In a small cooling fan, one part must hold two ball bearings in line and carry the motor's stator, standing up from a plastic base that is moulded round its lower end between 2.1 and 4.1 mm above the outlet face. From that face, the rear bearing (5 mm outside, 2.3 mm wide) starts at 2.3 mm and must slide; the front one starts at 11.6 mm and must be stopped towards the outlet. A 4.8 mm spring, 4.3 mm long when fitted, pushes the rear bearing towards the outlet with 2 N. The stator's 6.58 mm bore covers 9.2 to 14.2 mm and needs a stop at 9.2; below it, board and insulation leave a 7.8 mm bore. A thumb may push the front bearing towards the outlet with 20 N, the motor's torque reaches 2 mNm, and 500,000 are needed a year in 0 to 60 °C.

Both bearings must share one axis to within hundredths, so the part is turned from C360 brass, which cuts quickly, on a lathe with two spindles. The land between the seats keeps a straight bar from boring both from one end: the front seat is bored together with the outside, then the second spindle grips that outside and the rear seat is bored, to be held true to the front one within 0.02 mm. The seats are 5.006 mm, so the rear bearing slides and the front one drops in.

Between them the bore narrows to 4 mm from 8.9 to 11.6 mm. One end of this land stops the front bearing, the other backs the spring.

Outside, the 7.5 mm foot passes the board with 0.15 mm all round. It steps down to 6.5 mm at 9.2 mm, which is the stator's stop and leaves 0.04 mm all round for glue. A groove 0.9 mm wide and 0.4 mm deep locks the foot in the plastic: 20 N on its 8.9 mm² flank is 2.2 MPa. A plain foot would leave the torque to the plastic's grip alone, so the foot is knurled: 47 straight flutes at 0.5 mm pitch, 0.15 mm deep, and only below the groove, from 2.1 to 2.7 mm, as the mould must close on a plain foot at 4.1 mm and the board needs its clearance above. That is enough: 2 mNm at a radius of 3.75 mm is only 0.53 N, or 0.13 MPa on the flutes' 4.2 mm² of flank. Chamfers of 0.2 mm lead the bearings in.

The model, in CadQuery:

```python
"""Bearing tube."""

import cadquery as cq

WELL_Z = 2.1
BEARING_D = 5
BEARING_W = 2.3
CLIP_Z = 1.6
CLIP_T = 0.4
WASHER_T = 0.3
SPRING_FITTED = 4.3
REAR_BEARING_Z, FRONT_BEARING_Z = CLIP_Z + CLIP_T + WASHER_T, 11.6
SPRING_Z = REAR_BEARING_Z + BEARING_W
TUBE_FOOT_D, TUBE_D, TUBE_BORE, TUBE_END, TUBE_CHAMFER = 7.5, 6.5, 4, 14.4, 0.2
SEAT_D = BEARING_D + 0.006  # the middle of H7
KEY_Z, KEY_W, KEY_D = 2.7, 0.9, 6.7  # groove that locks the tube in the frame
FLUTES, FLUTE_DEPTH = 47, 0.15  # straight knurl of 0.5 pitch, against the motor's torque
STACK_Z = 9.2


def turned(*profile):
    """A profile of (r, z) revolved about the axis."""
    return cq.Workplane("XZ").polyline(profile).close().revolve(360, (0, 0, 0), (0, 1, 0))


def knurl():
    """The knurl's flutes, as solids to cut away; they run out into the key groove, so the foot above it stays plain."""
    return cq.Workplane("XY").polarArray(TUBE_FOOT_D / 2, 0, 360, FLUTES).polygon(4, 2 * FLUTE_DEPTH).extrude(KEY_Z + KEY_W / 2)


def tube_blank():
    """The bearing tube's outside: a knurled foot, a shoulder for the stator, and its seat."""
    foot, key, seat = TUBE_FOOT_D / 2, KEY_D / 2, TUBE_D / 2
    return turned((0, WELL_Z), (foot, WELL_Z), (foot, KEY_Z), (key, KEY_Z), (key, KEY_Z + KEY_W), (foot, KEY_Z + KEY_W), (foot, STACK_Z),
                  (seat, STACK_Z), (seat, TUBE_END - TUBE_CHAMFER), (seat - TUBE_CHAMFER, TUBE_END), (0, TUBE_END)).cut(knurl())


seat, bore, spring_seat = SEAT_D / 2, TUBE_BORE / 2, SPRING_Z + SPRING_FITTED
result = tube_blank().cut(
    turned((0, WELL_Z), (seat + TUBE_CHAMFER, WELL_Z), (seat, WELL_Z + TUBE_CHAMFER), (seat, spring_seat), (bore, spring_seat), (bore, FRONT_BEARING_Z),
           (seat, FRONT_BEARING_Z), (seat, TUBE_END - TUBE_CHAMFER), (seat + TUBE_CHAMFER, TUBE_END), (0, TUBE_END))
)
```
